- Job: carrier and transparent floor of a microscope flow chip. It closes three shallow grooves in a silicone rubber block.
- Holders and stage stops take plates 75 to 76.2 mm long, 25 to 26 mm wide and 1 to 1.2 mm thick.
- Datum: centre of the top face. The block's flat face, 26.5 x 17.5 mm, sits centred there, long side along the plate, and must seal for good.
- Load: 3 N straight down, 10 mm to one side of the datum along the length and up to 5.5 mm across it, when a tube is pushed in, one tube at a time. At worst the plate is held only at its ends.
- The sample is viewed through it and touches it.
- It meets water, 70% ethanol and steam at 121 °C.
- 5,000 a year.

The plate has to be clear, flat, steam-proof and able to bond to silicone. Soda-lime glass does all four, and after oxygen plasma it bonds to the rubber without adhesive.

I take the smallest size the holders accept, 75 x 25 x 1 mm, so it enters every one. The making tolerance must then run upward only.

Held at its ends with 3 N at mid-length, the bending stress is (3 x 75 / 4) / (25 x 1² / 6) = 13.5 MPa. Glass with sound edges bears that, but scratches weaken it, so tubes should still be fitted with the plate lying flat.

Blanks are scored and broken from 1 mm sheet and ground on their edges, in packs with the faces covered to protect the bond face. The corners are clipped 0.5 mm at 45° because sharp ones chip. There are no holes and no coating, which leaves the whole top face free for sealing.

The part in CadQuery (millimetres):

```python
"""Slide. Plain glass, the floor of all channels.

The origin is the centre of the underside; the datum, the centre of the top face, is at z = SLIDE_T.
"""

import cadquery as cq

SLIDE_L = 75
SLIDE_W = 25
SLIDE_T = 1
CORNER = 0.5            # clipped at 45 degrees

slide = (
    cq.Workplane("XY")
    .rect(SLIDE_L, SLIDE_W)
    .extrude(SLIDE_T)
    .edges("|Z")
    .chamfer(CORNER)
)

result = slide
```
